The motor and gear case of our cart pusher hang under its floor and need protection from bumps, stones and spray. Measure from the ground point under the axle, forward positive.

The floor's underside is at 241 mm. It has M5 threads 185 mm each side of centre, at +128 and -351 mm. The gear case reaches down to 73 mm, near +33, and forward to +87 at axle height, 152 mm. The motor's lowest point is 86 mm up, at -126. The drive unit reaches 215 mm to the left, and the tyres start 250 mm from centre.

A caster, 203 mm in diameter, swivels about -430. When reversed, its wheel's centre is at -366, 101 mm up, and it must not touch. Keep at least 60 mm of ground clearance. The cover comes off for service. 600 a year.

This has to slide over an obstacle, not just keep water out, so I make it a smooth skid. It is one piece of 2 mm S235, laser cut with four bends and powder coated.

The flat bottom runs from -170 to +85 mm, with its underside 66 mm above ground. That leaves about 5 mm under the gear case. The width is 444 mm: it covers the drive unit and stays 28 mm inside the tyres. The sides are open, so the axle passes through without cut-outs.

The front wall is steep, because the gear case needs the room. At 81 degrees it doesn't ride up on a stone: going forward, one that is taller than the 66 mm under the skid is pushed ahead or stops the machine. The rear wall rises at 47 degrees to -335 mm, which leaves about 17 mm to the reversed caster wheel.

Both walls end in feet that lie flat under the floor, with 6.6 mm holes for the M5 screws. That play takes up the bends' scatter. Three 12 mm holes let water out of the bottom.

The part in CadQuery (millimetres):

```python
"""Motor cover. Skid under motor and gear case. Origin: its underside, 66 mm above the ground point under the axle; y points forward."""

from math import hypot
import cadquery as cq

T_SKID = 2
BEND_R = {T_SKID: 2}
CLEAR = {6: 6.6}
FLOOR_Z = 241
SKID_HALF, SKID_Z, SKID_REAR, SKID_FRONT, SKID_FOOT = 222, 66, (-170, -335), (85, 112), 26
SKID_SCREWS = [(x, y) for x in (-185, 185) for y in (SKID_REAR[1] - 16, SKID_FRONT[1] + 16)]
SKID_DRAINS = [(x, SKID_REAR[0] + 25) for x in (-120, 0, 120)]


def wing(s, low, high):
    """Wall and foot at one end, with sharp bends, as (y, z) from the underside of the floor round to its top."""
    slope = (high - low) / rise
    width = s * t * hypot(1, slope)  # of the sloping wall, measured level
    end = high - width + s * (SKID_FOOT + 4)
    return [
        (low, 0),
        (low + slope * (rise - t), rise - t),
        (end, rise - t),
        (end, rise),
        (high - width, rise),
        (low - width + slope * t, t),
    ]


def bends(body, heights):
    """The bend edges at these heights, without the free ends of the feet."""
    return body.edges("|X").filter(
        lambda e: SKID_REAR[1] < e.Center().y < SKID_FRONT[1]
        and any(abs(e.Center().z - z) < 0.01 for z in heights)
    )


t, rise = T_SKID, FLOOR_Z - SKID_Z
profile = wing(1, *SKID_FRONT) + wing(-1, *SKID_REAR)[::-1]
skid = cq.Workplane("YZ").polyline(profile).close().extrude(SKID_HALF, both=True)
skid = bends(skid, (t, rise - t)).fillet(BEND_R[t])
skid = bends(skid, (0, rise)).fillet(BEND_R[t] + t)

skid = (
    skid.copyWorkplane(cq.Workplane("XY"))
    .pushPoints(SKID_SCREWS)
    .circle(CLEAR[6] / 2)
    .cutThruAll()
)
skid = (
    skid.copyWorkplane(cq.Workplane("XY"))
    .pushPoints(SKID_DRAINS)
    .circle(12 / 2)
    .cutThruAll()
)

result = skid
```
